We need the shaft of a direct-drive underwater thruster, six for the vehicle. Its inner end runs in oil and its outer end in the sea.

Measure along it from the front face of the first thrust bearing, toward the propeller. Two 6900 bearings (bore 10, 6 mm wide each) lie from 0 to 12 mm. They already sit in the tail cap when the shaft goes in from the motor side, and must hold it in both directions. A 608 bearing (bore 8) lies from -54.1 to -47.1 mm and may float. The magnet ring, bore 26, is bonded on from -26.6 to -8.6 mm.

A face seal for an 8 mm shaft sits from about 24 to 35 mm, followed by a 1.6 mm washer. A cross pin 3 x 24 mm at 38 mm drives a plastic propeller with an 8 mm bore, whose hub ends at 61.4 mm. Behind the hub goes a wave washer of 0.5 mm sheet, which keeps it on the pin. A nut must keep the propeller on without squeezing it.

Torque peaks at 1.2 N m and thrust at 110 N, ahead or astern.

Salt water reaches the outer end, so the whole shaft is 316, turned from bar; the seats and the seal land are ground.

The diameters step down from the motor outward. The magnet ring slides on from the far end and stops at a 30 mm collar. The thrust bearings sit on 10 mm and the seal and propeller on 7.98 mm, so the outer end passes the bearings with 2 mm to spare. Astern thrust goes into a 12.5 mm shoulder. Ahead, it goes through a circlip in a groove 0.2 mm deep: 110 N on 6.2 mm² is 18 MPa.

Torque gives 12 MPa in the land, and the 3 mm cross hole may raise that about fourfold. The hole's edges are chamfered, because the seal's rubber passes over them.

The end is M5, with a shoulder on which the nut's washer seats 0.7 mm beyond the hub, so the plastic isn't clamped. At 1.5 N m the nut pulls with about 1,500 N, or 132 MPa in the 3.8 mm neck. With the twist added, that is as far as I go.

The model, in build123d:

```python
"""Shaft. Steps down from bearing seat to seal land to thread. The seal's bellows sits fast on the land, so nothing rubs on the shaft.
z runs along the axis toward the propeller; the front face of the first thrust bearing lies at z = 120.6."""

from build123d import *

BEARING_W = 7
THRUST_W = 6
FAR_BEARING_Z = 66.5
STATOR_Z = 96
THRUST_BEARING_Z, SEAL_Z = 120.6, 139
THRUST_BEARING_END = THRUST_BEARING_Z + 2 * THRUST_W
SHAFT_CLIP_SLOT = 1.1
SHAFT_D, THRUST_SEAT, SEAL_LAND = 8.005, 10.005, 7.98  # bearing seats 8 k5 and 10 k5; the land carries seal and propeller
SHAFT_SHOULDER, THRUST_SHOULDER, ROTOR_SEAT, ROTOR_COLLAR, SHAFT_STEP, SHAFT_END = 11, 12.5, 25.97, 30, 135.5, 192
SEAT_W = 5.5
SEAL_L = 11
SEAL_END = SEAL_Z + SEAT_W + SEAL_L
WASHERS = {3: (7, 3.2, 0.5), 6: (12, 6.4, 1.6), 8: (16, 8.4, 1.6)}  # ISO 7089: outside, bore, thickness
PIN_D = 3
PIN_SINK = 3.8
PIN_Z = SEAL_END + WASHERS[8][2] + PIN_D / 2  # the seal's spring presses its washer against the pin
PROP_TO = 182
WAVE_GAP = 0.7  # between the hub and the nut's washer, which seats on the shaft
MOTOR_STACK = 14
SHAFT_CLIP_GROOVE = 9.6


def half_section(*points):
    """The half section of a round piece, through (diameter, z) points."""
    return Plane.XZ * Face(Wire.make_polygon([(d / 2, z, 0) for d, z in points]))


ROTOR_FROM, ROTOR_TO = STATOR_Z - 2, STATOR_Z + MOTOR_STACK + 2
SHAFT_FROM, SHAFT_NECK = FAR_BEARING_Z - 0.5, PROP_TO + WAVE_GAP  # the nut's washer seats on the shoulder at the neck; the nut is tightened to 1.5 N m
SHAFT_THREAD, SHAFT_ROOT, SHAFT_THREAD_FROM, COLLAR_TO = 5, 3.8, SHAFT_NECK + 1.6, ROTOR_TO + 3

far, groove = FAR_BEARING_Z + BEARING_W, THRUST_BEARING_END + SHAFT_CLIP_SLOT
with BuildPart() as shaft:
    revolve(half_section(
        (0, SHAFT_FROM), (SHAFT_D - 1, SHAFT_FROM), (SHAFT_D, SHAFT_FROM + 0.5), (SHAFT_D, far), (SHAFT_SHOULDER, far), (SHAFT_SHOULDER, ROTOR_FROM - 0.5),
        (ROTOR_SEAT - 1, ROTOR_FROM - 0.5), (ROTOR_SEAT, ROTOR_FROM), (ROTOR_SEAT, ROTOR_TO), (ROTOR_COLLAR, ROTOR_TO), (ROTOR_COLLAR, COLLAR_TO),
        (THRUST_SHOULDER, COLLAR_TO), (THRUST_SHOULDER, THRUST_BEARING_Z), (THRUST_SEAT, THRUST_BEARING_Z), (THRUST_SEAT, THRUST_BEARING_END),
        (SHAFT_CLIP_GROOVE, THRUST_BEARING_END), (SHAFT_CLIP_GROOVE, groove), (THRUST_SEAT, groove), (THRUST_SEAT, SHAFT_STEP - 0.8), (THRUST_SEAT - 0.8, SHAFT_STEP),
        (SEAL_LAND, SHAFT_STEP), (SEAL_LAND, SHAFT_NECK - 0.8), (SEAL_LAND - 0.6, SHAFT_NECK), (SHAFT_ROOT, SHAFT_NECK), (SHAFT_ROOT, SHAFT_THREAD_FROM),
        (SHAFT_THREAD, SHAFT_THREAD_FROM), (SHAFT_THREAD, SHAFT_END - 0.6), (SHAFT_ROOT, SHAFT_END), (0, SHAFT_END)), Axis.Z)
    with Locations(*[Location((s * SEAL_LAND / 2, 0, PIN_Z), (0, s * 90, 0)) for s in (-1, 1)]):  # chamfered, since the bellows passes over it
        CounterSinkHole(PIN_D / 2, PIN_SINK / 2, SEAL_LAND / 2, 90)

result = shaft.part
```
